A small survey catamaran carries a 3.7 kg battery pack low in each hull. This part holds the pack to the hull's floor. Sizes run from the pack's middle in plan and from the top of the floor bosses.

- Pack: 70 wide, 270 long, 150 mm high; underside 16 mm up.
- Two foam cradles, each 25 mm thick, stand on this part under the pack, centred 72.5 mm forward and 92.5 mm aft.
- Two bosses, 20 mm across and 12 mm high with blind M6 threads, lie 115 mm forward and aft. Each may be 1 mm off lengthwise.
- Two 20 mm straps run lengthwise round pack and part, 44 mm between centres.
- Striking a bank, the pack pushes 210 N forward or aft. It may shift 2 mm at most.
- It enters through a 76 × 410 mm hatch.
- Bilge water reaches it.
- 40 a year.

The pack must be stopped at both ends, and the straps alone would stretch. One strip of 6 mm 5052-H32 does this: laser-cut, both ends turned up on the brake to 9 mm inside, the screw slots milled, then anodised against bilge water.

The upturned ends stand 272 mm apart inside, so the pack has 1 mm of room at each end. They rise 51 mm above the tray's floor, and the pack's underside is 10 mm above it, which leaves 41 mm of overlap.

If all 210 N acts at an end's top edge, the moment is 210 × 54 = 11,300 N mm. Beside a screw slot the section is 59.4 × 6 mm, so the bending stress is at most 32 MPa. The alloy yields near 190 MPa.

Stiffness sets the sheet, not strength. Ends of 3 mm would bear the load too, at 131 MPa, but their top edge would move about 2.5 mm even on bosses that don't tilt. With the 1 mm of room the pack would shift about 3.5 mm, 1.5 mm over its limit.

In 6 mm the top edge moves 210 × 54³ / (3 × 70,000 × 1,188) = 0.13 mm as the upright bends, and 210 × 54² × 24 / (70,000 × 1,188) = 0.18 mm more as the floor bends between screw and end. If the bosses tilt freely, the floor also bends between the screws, which adds 210 × 54² × 230 / (3 × 70,000 × 1,188) = 0.56 mm. That makes 0.9 mm, and the pack shifts 1.9 mm.

The slots end only 7.7 mm from the bends, where the brake would pull them out of shape, so they are milled after bending. The cradles' designer is asked to take 3 mm off their foot, to keep the pack's underside 16 mm up. The screws are M6 × 12, and reach 6 mm into the bosses.

The width of 66 mm covers both straps, which span 64 mm, and passes the hatch. The two screw slots are 6.6 mm wide with 2 mm of travel, to take up the bosses' scatter.

The part in OpenSCAD (millimetres):

```openscad
/* Battery tray. */

$fn = 96;
eps = 0.01;

CLEAR = 6.6;  // clearance hole for M6
PACK_TRAY_SHEET = 6;  // 3 would bear the pack's push, but flex too far
BEND_R = 9;
PACK = [70, 270, 150];
PACK_TRAY = [66, 42];  // width and rise of its ends
PACK_PLAY = 1;  // room at each end of the pack
PACK_TRAY_BOLTS = [[0, -115], [0, 115]];
CORNER_R = 3;

PACK_TRAY_FLAT = PACK[1] / 2 + PACK_PLAY - BEND_R;
BEND_Z = PACK_TRAY_SHEET + BEND_R;  // height of the bend axes
TOP = BEND_Z + PACK_TRAY[1];

function mirrored(half) =
    concat(half, [for (i = [len(half) - 1 : -1 : 0]) [-half[i][0], half[i][1]]]);

function arc(centre, r, from, to, steps = $fn / 4) =
    [for (i = [0 : steps])
        let (a = from + (to - from) * i / steps)
        centre + r * [cos(a), sin(a)]];

// The bent sheet seen from the side: y along the tray, z up.
module battery_tray_side() {
    axis = [PACK_TRAY_FLAT, BEND_Z];
    polygon(mirrored(concat(
        arc(axis, BEND_R + PACK_TRAY_SHEET, -90, 0),
        [[PACK_TRAY_FLAT + BEND_R + PACK_TRAY_SHEET, TOP + eps],
         [PACK_TRAY_FLAT + BEND_R, TOP + eps]],
        arc(axis, BEND_R, 0, -90)
    )));
}

// Both ends are turned up, and stop the pack when the boat strikes a bank or is carried on end.
module battery_tray_end() {
    wide = PACK_TRAY[0];
    hull() {
        translate([-wide / 2, -eps])
            square([wide, BEND_Z]);
        for (x = [-1, 1])
            translate([x * (wide / 2 - CORNER_R), TOP - CORNER_R])
                circle(r = CORNER_R);
    }
}

// Milled after bending: they lie too near the bends to be cut in the blank.
module battery_tray_slots() {
    for (p = PACK_TRAY_BOLTS)
        translate(p)
            hull()
                for (y = [-PACK_PLAY, PACK_PLAY])
                    translate([0, y])
                        circle(d = CLEAR);
}

module battery_tray() {
    difference() {
        intersection() {
            rotate([90, 0, 90])
                linear_extrude(PACK_TRAY[0] + 2 * eps, center = true)
                    battery_tray_side();
            rotate([90, 0, 0])
                linear_extrude(2 * (PACK_TRAY_FLAT + BEND_Z + eps), center = true)
                    battery_tray_end();
        }
        translate([0, 0, -eps])
            linear_extrude(PACK_TRAY_SHEET + 2 * eps)
                battery_tray_slots();
    }
}

battery_tray();
```
